The middle cover of a walking robot protects its computer and must come off easily for service. Heights count from the top of the floor plate it stands on, lengths from the robot's middle. Screws come up through that plate at (±58.5, ±70). The front and rear covers meet it at 118 mm each way; both are 126 mm wide, 115 mm high in front and 109 mm behind, with lips that reach 5.4 mm under it. Legs leave at the middle and at 140 mm each way, on mounts 34 mm wide; a deck plate lies on these, its screw heads 37.7 mm up, and each leg's cable passes through the side up to 28.1 mm from the leg's middle. Beside the screws, the deck and the cable looms on it reach up to 51.6 mm from the centre line and mustn't catch. The computer gives off 28 W through a fan, and a 3 mm lead loops out over the rear edge between 8 and 43 mm right of centre. Five a year, indoors.

Lifting off cleanly settles most of this shape. It is a 2 mm shell, sintered in PA12 without supports and open below for the powder.

Four lugs at the side walls hold heat-set M3 inserts. Their inner faces stand 54.5 mm from the centre line, about 3 mm outside the looms, and their tops slope at 45° so that they can't hook a cable when the hood goes up.

Five slots, 5 x 124 mm, give about 3,000 mm² of outlet above the computer. One rear notch, 42 mm wide, clears the whole loop of the lead, so the hood lifts past it without unplugging. A notch in the front edge, 25 mm wide and 25 mm deep, takes a finger. The front cover's lip reaches 5.4 mm in, right beneath it, which leaves 19.6 mm behind the lip to hook a finger under the roof. A small notch, 16 mm wide and 3.9 mm deep, would end 1.5 mm short of the lip's edge and take none.

The ends follow the neighbours' outlines with a 0.6 mm seam. Tapered openings in the sides clear the legs.

CAD program (FreeCAD, mm):

```python
"""Hood. z = 0 lies 17 mm above the top of the floor plate, and y runs to the rear."""

import math
import FreeCAD as App
import Part
from FreeCAD import Vector


def grid(dx, dy, x=0, y=0):
    """The four corners of a hole pattern dx by dy about (x, y)."""
    return [(x + i * dx / 2, y + j * dy / 2) for i in (-1, 1) for j in (-1, 1)]


INSERT_D = 4
INSERT_L = 6
SERVO_D = 34
FACE = SERVO_D / 2
HIP_PITCH = 140
ROWS = (-HIP_PITCH, 0, HIP_PITCH)
WALL, CHIN, CROWN, SHOULDER_R, CHIN_R, SEAM, LIP = 2, -23, 9, 28, 8, 0.6, 6
HALF_W, HOOD_END = 63, 118
HOOD_ROWS = [(-HOOD_END + SEAM, HALF_W, 98), (-40, HALF_W, 98.5), (40, HALF_W, 97), (HOOD_END - SEAM, HALF_W, 92)]
ARCH_TOP, ARCH_W = 22, (48, 68)  # the openings for the hips
VENTS, VENT_PITCH, VENT_W, VENT_Y = 5, 16, 5, (-58, 66)
LUG_H = 9
HOOD_SCREWS = grid(117, 140)
HOOD_LUG, LUG_EDGE = (8, 12), 0.5  # the hood's lugs pass 3 mm outside the deck and its looms
LOOP_X, LOOP_TOP = (8, 43), 105
LOOP_NOTCH = LOOP_X[1] - LOOP_X[0] + 7
FINGER_NOTCH = (25, 25)  # width, and depth from the front edge; the front cover's lip takes up the first 5.4 mm
LAMP_Z = 66


def cover_section(y, half, top, inset=0.0, bottom=CHIN):
    """The body's outline from the front: upright sides, a crowned top, round shoulders."""
    crown_r = (half ** 2 + CROWN ** 2) / (2 * CROWN)
    shoulder_x = half - SHOULDER_R
    a = math.acos(shoulder_x / (crown_r - SHOULDER_R))  # where the shoulder meets the crown
    shoulder_z = top - crown_r + (crown_r - SHOULDER_R) * math.sin(a)
    chin_x, chin_z = half - CHIN_R, bottom + CHIN_R

    def corner(x, z, r, start, end):
        return [Vector(x + r * math.cos(t), y, z + r * math.sin(t)) for t in (start, (start + end) / 2, end)]

    right = corner(shoulder_x, shoulder_z, SHOULDER_R - inset, 0, a)
    left = corner(-shoulder_x, shoulder_z, SHOULDER_R - inset, math.pi - a, math.pi)
    chin_left = corner(-chin_x, chin_z, CHIN_R - inset, math.pi, 1.5 * math.pi)
    chin_right = corner(chin_x, chin_z, CHIN_R - inset, 1.5 * math.pi, 2 * math.pi)
    curves = [
        Part.Arc(*right),
        Part.Arc(right[2], Vector(0, y, top - inset), left[0]),
        Part.Arc(*left),
        Part.LineSegment(left[2], chin_left[0]),
        Part.Arc(*chin_left),
        Part.LineSegment(chin_left[2], chin_right[0]),
        Part.Arc(*chin_right),
        Part.LineSegment(chin_right[2], right[0]),
    ]
    return Part.Wire([c.toShape() for c in curves])


def cover_skin(rows, inset=0.0, bottom=CHIN):
    """The solid through the stations."""
    sections = [cover_section(y, half, top, inset, bottom) for y, half, top in rows]
    return Part.makeLoft(sections, True, False, False, 8)


def prism(points, direction):
    """The closed polygon through the points, extruded."""
    return Part.Face(Part.makePolygon(points + points[:1])).extrude(direction)


def hip_arches():
    x = -HALF_W - 5
    arches = []
    for y in ROWS:
        points = [
            Vector(x, y - ARCH_W[1] / 2, CHIN - 1),
            Vector(x, y + ARCH_W[1] / 2, CHIN - 1),
            Vector(x, y + ARCH_W[0] / 2, ARCH_TOP),
            Vector(x, y - ARCH_W[0] / 2, ARCH_TOP),
        ]
        arches.append(prism(points, Vector(-2 * x, 0, 0)))
    return arches


def vent(x):
    """A slot along y, with round ends."""
    r = VENT_W / 2
    y0, y1 = VENT_Y[0] + r, VENT_Y[1] - r
    a, b = Vector(x + r, y0, LAMP_Z), Vector(x + r, y1, LAMP_Z)
    c, d = Vector(x - r, y1, LAMP_Z), Vector(x - r, y0, LAMP_Z)
    curves = [
        Part.LineSegment(a, b),
        Part.Arc(b, Vector(x, VENT_Y[1], LAMP_Z), c),
        Part.LineSegment(c, d),
        Part.Arc(d, Vector(x, VENT_Y[0], LAMP_Z), a),
    ]
    return Part.Face(Part.Wire([e.toShape() for e in curves])).extrude(Vector(0, 0, LOOP_TOP))


def notch(x, y, width, length, radius):
    """A block about (x, y) with round upright edges."""
    block = Part.makeBox(width, length, LOOP_TOP, Vector(x - width / 2, y - length / 2, LAMP_Z))
    upright = [e for e in block.Edges if e.BoundBox.ZLength > LOOP_TOP / 2]
    return block.makeFillet(radius, upright)


hood = cover_skin(HOOD_ROWS, bottom=2 * CHIN)
hood = hood.cut(cover_skin(HOOD_ROWS, WALL, bottom=2 * CHIN))
below = Part.makeBox(2 * HALF_W + 20, 2 * HOOD_END + 20, 50, Vector(-HALF_W - 10, -HOOD_END - 10, -FACE - 50))
hood = hood.cut(below)
hood = hood.cut(hip_arches())

# lugs with a sloping top, which can't hook a lead
half = HOOD_LUG[0] / 2
lug = [(LUG_EDGE - half, 0), (half, 0), (half, LUG_H + HOOD_LUG[0]), (-half, LUG_H), (-half, LUG_EDGE)]
lugs = []
for x, y in HOOD_SCREWS:
    side = math.copysign(1, x)
    points = [Vector(x + side * u, y - HOOD_LUG[1] / 2, -FACE + v) for u, v in lug]
    lugs.append(prism(points, Vector(0, HOOD_LUG[1], 0)))
hood = hood.fuse(lugs).removeSplitter()

cuts = [Part.makeCylinder(INSERT_D / 2, INSERT_L + 1.5, Vector(x, y, -FACE)) for x, y in HOOD_SCREWS]
cuts += [vent((i - (VENTS - 1) / 2) * VENT_PITCH) for i in range(VENTS)]
cuts.append(notch(0, SEAM - HOOD_END, FINGER_NOTCH[0], 2 * FINGER_NOTCH[1], 5))  # finger notch
cuts.append(notch(sum(LOOP_X) / 2, HOOD_END, LOOP_NOTCH, 2 * LIP + 2, 3))  # one notch for the whole loop, so that the hood lifts past it
hood = hood.cut(cuts)

result = hood
Part.show(result)
```
